Inside a diffusion pump hangs a copper baffle ring that must stay cold. Please design the water pipe that cools it; no water joint may lie in the vacuum.

Heights are below the inlet face. The ring is 194 mm across and its flat underside is at 110 mm. Below that, a hub 173 mm across reaches down to 122 mm. Gas flows past the ring's rim, so nothing may stand out beyond it except where the pipe leaves.

The pump's stainless wall is 244 mm inside and 247 mm outside. Supply and return leave through it side by side, 24 mm apart, at 114.8 mm. Outside, each enters a sleeve of 9.8 mm bore and 12 mm length, centred 131 mm from the pump's axis. Ring and pipe are joined first and lowered into the wall together.

A spring pushes the ring up with 90 N; the pipe and two pins hold it. Water is at 6 bar, with vacuum round the pipe. Annual quantity: 300.

With vacuum round the pipe, a leaking joint would flood the pump. The loop is therefore one unbroken length, bent from 9.5 × 1.2 mm tube, and both ends lie outside the wall. 304L welds to the stainless wall and brazes to the copper.

The hoop's centre line has a radius of 91.3 mm. It touches both the hub and the ring's underside, so heat enters from two faces. Its outside reaches 96.1 mm, within the ring's 97, and leaves the gas passage free.

Two bends of 19 mm radius, twice the tube's diameter, turn the ends into parallel legs. The legs stop 130.9 mm from the axis. Shifted back by 12 mm, they end at 118.9 mm and drop inside the 122 mm wall; then they slide out through their holes.

The wall carries 0.7 × 7.1/(2 × 1.2) = 2.1 MPa. If the legs alone took the spring, each would see 45 N × 121 mm/58 mm³ = 94 MPa at the wall.

The model, in CadQuery:

```python
"""Baffle loop. The origin lies on the pump's axis, 114.8 mm below the inlet face; +Z points up to that face."""

from math import acos, atan2, cos, hypot, sin, tan, pi
import cadquery as cq

PLAY = 0.1
PIPE_D, PIPE_WALL = 9.525, 1.2
BRAZE = 0.08
TAIL_Y = 12
LEG_END = 131
HUB_R = 86.5
LOOP_CORNER = 95
LOOP_BEND = 19


def baffle_loop_path():
    radius = HUB_R + PIPE_D / 2 + BRAZE
    angle = atan2(TAIL_Y, LOOP_CORNER) + acos(radius / hypot(LOOP_CORNER, TAIL_Y))
    x, y = radius * cos(angle), radius * sin(angle)

    # where the bend at each corner starts and ends
    setback = LOOP_BEND * tan((pi / 2 - angle) / 2)
    leg_x = LOOP_CORNER + setback
    bend_x, bend_y = LOOP_CORNER - setback * sin(angle), TAIL_Y + setback * cos(angle)

    return (
        cq.Workplane("XY")
        .moveTo(LEG_END - PLAY, TAIL_Y)
        .lineTo(leg_x, TAIL_Y)
        .tangentArcPoint((bend_x, bend_y), relative=False)
        .lineTo(x, y)
        .threePointArc((-radius, 0), (x, -y))
        .lineTo(bend_x, -bend_y)
        .tangentArcPoint((leg_x, -TAIL_Y), relative=False)
        .lineTo(LEG_END - PLAY, -TAIL_Y)
        .wire()
    )


path = baffle_loop_path()

result = (
    cq.Workplane("YZ", origin=(LEG_END - PLAY, TAIL_Y, 0))
    .circle(PIPE_D / 2)
    .circle(PIPE_D / 2 - PIPE_WALL)
    .sweep(path)
)
```
